Needed, 3,000 times a year: a part that keeps the outer ring of a motor's front ball bearing against its shoulder.

- The bearing is 62 mm outside; its outer ring offers a flat face from 54.8 to 60.8 mm. Take that face as the datum.
- The aluminium hub round it lies 0.25 mm lower and has three M3 threads at radius 35, at 30°, 150° and 270°.
- The potted winding begins 4 mm behind the datum. Twelve plastic posts stand out of it, from radius 43.85 mm outwards, and begin only 2 mm behind the datum. Neither may be touched, by screw heads either.
- A bore of 99 mm surrounds the space. The bearing's inner ring, 36.6 mm across, turns with the shaft.
- A spring preloads the bearing towards its shoulder, so the part works only when the shaft is pushed inwards, as when a coupling is fitted, and against creep of the ring.
- The air is dry and hot, up to about 125 °C.

With 4 mm between bearing and winding, the part has to be a flat plate with sunk screws. A 3 mm plate leaves 1 mm of air. The countersinks are 6.8 mm wide and 1.7 mm deep, so 1.3 mm of steel stays under each head.

The inside is 54 mm, which covers the whole flat face of the outer ring and stays 8.7 mm clear of the turning inner ring. The outside is 80 mm, 5 mm beyond the screws' centres and 3.85 mm short of the winding's posts. The plate touches the bearing first and spans the 0.25 mm step to the hub, so tightening the screws clamps the ring. S355 is about three times as stiff as aluminium for this, at the same thickness.

A flat ring needs no tool: it is laser cut, then drilled and countersunk, and zinc plated.

CAD program (FreeCAD, mm):

```python
"""Bearing cap. z = 0 is the face that the screws' heads are sunk in."""

import math
import FreeCAD as App
import Part
from FreeCAD import Vector

CLEAR = {3: 3.4, 4: 4.5, 5: 5.5}
CAP_OD = 80
CAP_ID = 54
CAP_T = 3
CAP_SCREW_R = 35
CAP_SCREW_ANGLES = (30, 150, 270)
SUNK_HEAD = 6.8


def polar(radius, angle):
    return radius * math.cos(math.radians(angle)), radius * math.sin(math.radians(angle))


CAP_HOLES = [polar(CAP_SCREW_R, angle) for angle in CAP_SCREW_ANGLES]


def band(r0, r1, z0, z1):
    outer = Part.makeCylinder(r1, z1 - z0, Vector(0, 0, z0))
    return outer.cut(Part.makeCylinder(r0, z1 - z0, Vector(0, 0, z0)))


def sunk_hole(x, y, radius, head_radius):
    """A through hole with a 90 degree countersink at z = 0."""
    sink = head_radius - radius
    shank = Part.makeCylinder(radius, CAP_T - sink, Vector(x, y, -CAP_T))
    head = Part.makeCone(radius, head_radius, sink, Vector(x, y, -sink))
    return shank.fuse(head)


cap = band(CAP_ID / 2, CAP_OD / 2, -CAP_T, 0)
for x, y in CAP_HOLES:
    cap = cap.cut(sunk_hole(x, y, CLEAR[3] / 2, SUNK_HEAD / 2))

result = cap
Part.show(result)
```
